This is the body between a robot's turret neck and its lifting arm, 50 a year, used in rain; the arm loads it with up to 480 N m. From the shoulder axis (x forward, y up, z toward the arm), a reducer 112 mm in diameter and 50 deep has its output face at z 52 and twelve M5 screws on a 100 mm circle; its belt motor's bracket hangs on the far side by M5 screws at x −105.8, y ±46. The neck, a 96 mm disc at y −62 centred on x −60, has four M6 screws on a 48 mm square, 6 mm dowels at x −94 and −26, and an 18 mm cable hole at z −33. It also carries a video transmitter (M4 at x −160, y −3 and 75, motor side), an accessory shoe (M4 at x −112, z ±14, on top), an aerial bracket (M4 at y 11, z −19 and 17, at the back), a socket block on the barrel at 52° (M3 at z ±22) and an access hatch; both sides need covers. The wiring needs a 5 mm hole under the socket block at z −13, a 12 mm grommet hole in the back at y −36, z −24 for the aerial's lead, and an M3 thread for a cable tie post at x −59, y −34, motor side.

I mill the housing from 6061-T6, as 50 a year don't repay a casting tool and the reducer needs an accurate seat. It is 96 mm wide, the same as the neck.

A 12 mm bulkhead divides it. On the arm side a 112.04 mm bore centres the reducer, with 6 mm of wall round it. On the other side lie belt, motor and transmitter. The reducer's and the bracket's screws all thread into this one wall, which keeps the two belt wheels parallel.

At the neck, solid bosses give the M6 threads 11 mm of depth. If the joint tips about the disc's edge, 480 N m pulls the far pair with 480,000 / 160 mm = 3 kN each, well within an M6 of class 10.9. The dowel holes are 6.05 mm, so the housing slides on.

The arm-side lid sits in a 2.5 mm rebate and finishes flush, so the arm can swing past it. The accessories screw into the outer walls, which are mostly 6 to 9 mm thick.

Four M3 threads in a closed wall would leave the hatch opening onto nothing. So I mill a window through the 6 mm wall under it, 20 mm along the slope and 12 mm wide, from z −24 to −12, so that the belt can be seen with the cover on. It stops 2 mm short of the bulkhead and stays over 2 mm clear of the threads. The hatch is bedded in non-setting sealant, to keep the rain out.

CAD program (build123d, mm):

```python
"""Shoulder housing."""

import math
from collections import namedtuple
from build123d import *

SLIP = 0.04
DOWEL_PLAY = 0.05
RELIEF = 0.3
REAMING_STOCK, REAMER_ROOM = 0.2, 1.2  # on the diameter, and under the reamer's end
LID = 2.5
PITCH = {2.5: 0.45, 3: 0.5, 4: 0.7, 5: 0.8, 6: 1, 8: 1.25, 10: 1.5, 12: 1.75}
TRANSMITTER = (24, 70, 30)
TURRET_X = -227
NECK_SCREWS = 24
NECK_HOLE_Y = -33
NECK_DOWELS = ((34, 0), (-34, 0))
SHOULDER_X = -287
HEAD_R = 62
HEAD_Y = 48
HEAD_BACK = -181
HEAD_TOP = 93
HEAD_WALL = 6
HEAD_OUTLINE = ((0, 0, HEAD_R), (-22, 69, -9), (-58, HEAD_TOP - 15, 15), (HEAD_BACK + 15, HEAD_TOP - 15, 15), (HEAD_BACK + 15, 15 - HEAD_R, 15))
COVER_SCREWS = ((59, 0), (0, 59), (-62, 90), (-113, 90), (-164, 90), (-178, 15), (-164, -59), (-82, -59), (0, -59))
HEAD_LID_SCREWS = ((-72, 89), (-160, 89), (-177, 15), (-160, -58), (-102, -58), (-66, 20))
HEAD_LID_FRONT, HEAD_LID_SEAT = -61, HEAD_Y - LID  # the lid lies flush, as the telescope swings past it
SHOE_SCREWS = 14
HEAD_SHOE_X = -112
MAST_AT = (-198, 18, -36)
SHOULDER_FACE = 52
Reducer = namedtuple("Reducer", "d length pcd screws m out_d out_pcd out_screws out_m shaft_d shaft_end sleeve_d sleeve_bore sleeve_length collar_d pilot_d dowels")
SIZE_32 = Reducer(112, 50, 100, 12, 5, 86, 68, 8, 8, 28, 74, 20, 12, 80, 36, 50, 1)
FLAT_CENTRES = 105.8
BULKHEAD = 12
BRACKET_SCREWS = 46


def sin(degrees):
    return math.sin(math.radians(degrees))


def cos(degrees):
    return math.cos(math.radians(degrees))


def facing(point, way, x_way=None):
    """A place at point whose z points along way. Screws and their holes face out of the work."""
    return Location(Plane(origin=point, x_dir=x_way, z_dir=way))


def spots(points, z, way=1):
    return [facing((x, y, z), (0, 0, way), (1, 0, 0)) for x, y in points]


def along_x(x, y=0, z=0, way=1):
    return facing((x, y, z), (way, 0, 0), (0, 1, 0))


def along_y(x, y, z, way=1):
    return facing((x, y, z), (0, way, 0), (1, 0, 0))


def bolt_circle(d, count, start=0, at=(0, 0)):
    return [(at[0] + d / 2 * cos(start + 360 * k / count), at[1] + d / 2 * sin(start + 360 * k / count)) for k in range(count)]


def corners(x, y, at=(0, 0)):
    return [(at[0] + i * x, at[1] + j * y) for i, j in ((1, 1), (-1, 1), (-1, -1), (1, -1))]


def on(frame, places):
    return [frame * place for place in places]


def outline(points):
    """A face through corners (x, y) or (x, y, corner size)."""
    ends = []
    for before, here, after in zip([points[-1], *points], points, [*points[1:], points[0]]):
        corner, size = Vector(*here[:2]), here[2] if len(here) > 2 else 0
        back, ahead = (Vector(*before[:2]) - corner).normalized(), (Vector(*after[:2]) - corner).normalized()
        half = back.get_angle(ahead) / 2
        cut = size * cos(half) / sin(half) if size > 0 else -size
        middle = corner + (back + ahead).normalized() * (size / sin(half) - size) if size > 0 else None
        ends.append((corner + back * cut, middle, corner + ahead * cut))
    edges = []
    for (start, middle, end), (following, _, _) in zip(ends, [*ends[1:], ends[0]]):
        if middle is not None:
            edges.append(Edge.make_three_point_arc(start, middle, end))
        elif (end - start).length > 1e-6:
            edges.append(Edge.make_line(start, end))
        if (following - end).length > 1e-6:
            edges.append(Edge.make_line(end, following))
    face = Face(Wire(edges))
    return face if face.normal_at().Z > 0 else -face


def tangent_angle(a, b):
    """Direction of the outward normal of the straight that runs anticlockwise from circle a to circle b, each (x, y, r)."""
    return math.degrees(math.atan2(b[1] - a[1], b[0] - a[0]) - math.acos((a[2] - b[2]) / math.dist(a[:2], b[:2])))


def wrap(circles, grow=0):
    """The face that a belt round these circles encloses, anticlockwise; a negative radius lies outside it."""
    circles = [(x, y, r + grow) for x, y, r in circles]
    following = [*circles[1:], circles[0]]
    leave = [tangent_angle(a, b) for a, b in zip(circles, following)]

    def point(circle, angle):
        return Vector(circle[0] + circle[2] * cos(angle), circle[1] + circle[2] * sin(angle))

    edges = []
    for here, ahead, arrive, depart in zip(circles, following, [leave[-1], *leave], leave):
        swept = (depart - arrive) % 360 - (360 if here[2] < 0 else 0)
        edges.append(Edge.make_three_point_arc(point(here, arrive), point(here, arrive + swept / 2), point(here, depart)))
        edges.append(Edge.make_line(point(here, depart), point(ahead, depart)))
    return Face(Wire(edges))


def disc(d, at=(0, 0)):
    return Face(Wire.make_circle(d / 2, Plane(origin=(*at, 0))))


def field(x0, x1, y0, y1, corner=0):
    return outline([(x0, y0, corner), (x1, y0, corner), (x1, y1, corner), (x0, y1, corner)])


def pad(sketch, z0, z1, at=Location(), mode=Mode.ADD):
    """Extrudes a sketch, or a list of them, from z0 to z1 of the place at."""
    faces = [at * Pos(0, 0, z0) * face for face in (sketch if isinstance(sketch, list) else [sketch])]
    extrude(faces, z1 - z0, dir=Plane(at).z_dir, mode=mode)


def pocket(sketch, z0, z1, at=Location()):
    pad(sketch, z0, z1, at, Mode.SUBTRACT)


def hole(places, d, depth, how="drill", blind=False, sink=0):
    """Holes that are drilled, reamed, tapped or flat-bottomed; sink is the diameter of a 90 degree countersink."""
    steps = [(sink / 2, 0), (d / 2, (d - sink) / 2)] if sink else [(d / 2, 0)]
    steps.append((d / 2, -depth))
    if how == "tap" and blind:
        steps += [((d - PITCH[d]) / 2, -depth), ((d - PITCH[d]) / 2, -depth - 2 * PITCH[d])]
    if how == "ream" and blind:
        steps += [((d - REAMING_STOCK) / 2, -depth), ((d - REAMING_STOCK) / 2, -depth - REAMER_ROOM)]
    drill_point = steps[-1][0] * sin(20) / cos(20) if how == "ream" and blind else 0
    tool = Solid.revolve(Plane.XZ * outline([(0, 0), *steps, (0, steps[-1][1] - drill_point)]), 360, Axis.Z)
    add([place * tool for place in places], mode=Mode.SUBTRACT)


def tap(places, m, depth, blind=True):
    hole(places, m, depth, "tap", blind)


def ease(at, edge, size, spigot=False):
    """A 45 degree lead-in round a pocket's mouth or a spigot's end; edge(grow) gives its outline."""
    cone = Solid.make_loft([Pos(0, 0, -size) * edge(0).outer_wire(), edge(-size if spigot else size).outer_wire()], ruled=True)
    add(at * (Solid.extrude(edge(size), (0, 0, -size)) - cone if spigot else cone), mode=Mode.SUBTRACT)


def ease_bores(places, d, size=0.5):
    for place in places:
        ease(place, lambda grow: disc(d + 2 * grow), size)


NECK_X = SHOULDER_X - TURRET_X  # the turret axis in the shoulder housing
NECK_POST = (-59, -34)


def case_points(size):
    return bolt_circle(size.pcd, size.screws, 180 / size.screws)


def side_of(circles, k, along, z=0):
    """A place on the straight that follows circle k of a wrapped outline, facing out."""
    a, b = circles[k], circles[(k + 1) % len(circles)]
    return Pos(a[0], a[1], z) * Rot(0, 0, tangent_angle(a, b)) * along_x(a[2], along)


def bracket_points():
    return [(FLAT_CENTRES, side * BRACKET_SCREWS) for side in (1, -1)]


HEAD_SHOE = along_y(HEAD_SHOE_X, HEAD_TOP, 0)
HATCH = side_of(HEAD_OUTLINE, 1, 14)
HATCH_POINTS = corners(9, 28)
FIRING_BLOCK = Rot(0, 0, 52) * along_x(HEAD_R)
FIRING_POINTS = [(0, 22), (0, -22)]
FIRING_WAY = (0, -13)
MAST_HOLES = [along_x(HEAD_BACK, MAST_AT[1] - 7, z, -1) for z in (-19, 17)]
MAST_GROMMET = along_x(HEAD_BACK, -36, -24, -1)
TRANSMITTER_AT = (-160, 36)
TRANSMITTER_POINTS = [(0, side * (TRANSMITTER[1] / 2 + 4)) for side in (1, -1)]


def point(frame, *local):
    return [round(v, 3) for v in (frame * Pos(*local) if local else frame).position]


seat = SHOULDER_FACE - SIZE_32.length
floor, neck = seat - BULKHEAD, along_y(NECK_X, -HEAD_R, 0, -1)
with BuildPart() as housing:
    pad(wrap(HEAD_OUTLINE), -HEAD_Y, HEAD_Y)
    bay = [(x, y, r - HEAD_WALL) for x, y, r in HEAD_OUTLINE] + [(-100, -47, 9), (-84, -52, -6), (-34, -52, -6)]
    pocket(wrap([(0, 0, 54), *bay[1:]]), -HEAD_Y, floor)  # belt and motor
    pocket(outline([(-71, 84, 9), (-172, 84, 9), (-172, -53, 9), (-98, -53, 9), (-90, -45, 4), (-71, -45, 9)]), seat, HEAD_Y)
    pocket(field(HEAD_BACK, HEAD_LID_FRONT + RELIEF, -HEAD_R, HEAD_TOP), HEAD_LID_SEAT, HEAD_Y)
    pocket(disc(SIZE_32.d + SLIP), seat, HEAD_Y)
    ease_bores([Pos(0, 0, HEAD_Y)], SIZE_32.d + SLIP)
    pocket([disc(84), field(-144, -74, -36, 36, 12), field(-144, -74, 56, 82, 9), field(-171, -149, -51, -12, 9)], floor, seat)
    pocket(wrap([(-57, 44, 10.5), (-57, 62, 10.5)]), floor, HEAD_LID_SEAT - 3)
    tap(spots(case_points(SIZE_32), floor, -1) + on(Rot(0, 0, 180), spots(bracket_points(), floor, -1)), 5, BULKHEAD, blind=False)
    tap(on(Pos(*TRANSMITTER_AT), spots(TRANSMITTER_POINTS, floor, -1)), 4, BULKHEAD, blind=False)
    tap(spots(COVER_SCREWS, -HEAD_Y, -1) + spots(HEAD_LID_SCREWS, HEAD_LID_SEAT), 3, 8)
    tap(on(neck, spots(corners(NECK_SCREWS, NECK_SCREWS), 0)), 6, 11)
    hole(on(neck, spots(NECK_DOWELS, 0)), 6 + DOWEL_PLAY, 6.5, "ream", True)
    hole(on(neck, spots([(0, NECK_HOLE_Y)], 0)), 18, 16)
    tap(on(HEAD_SHOE, spots([(0, SHOE_SCREWS), (0, -SHOE_SCREWS)], 0)) + MAST_HOLES, 4, 9, blind=False)
    tap(on(HATCH, spots(HATCH_POINTS, 0)), 3, 7)
    pocket(field(-10, 10, -24, -12, 3), -HEAD_WALL - 1, 0, HATCH)  # window onto the belt, under the hatch
    tap(on(FIRING_BLOCK, spots(FIRING_POINTS, 0)), 3, 4)
    hole(on(FIRING_BLOCK, spots([FIRING_WAY], 0)), 5, 9)
    hole([MAST_GROMMET], 12, HEAD_WALL)
    tap(spots([NECK_POST], floor, -1), 3, 5)

result = housing.part
```
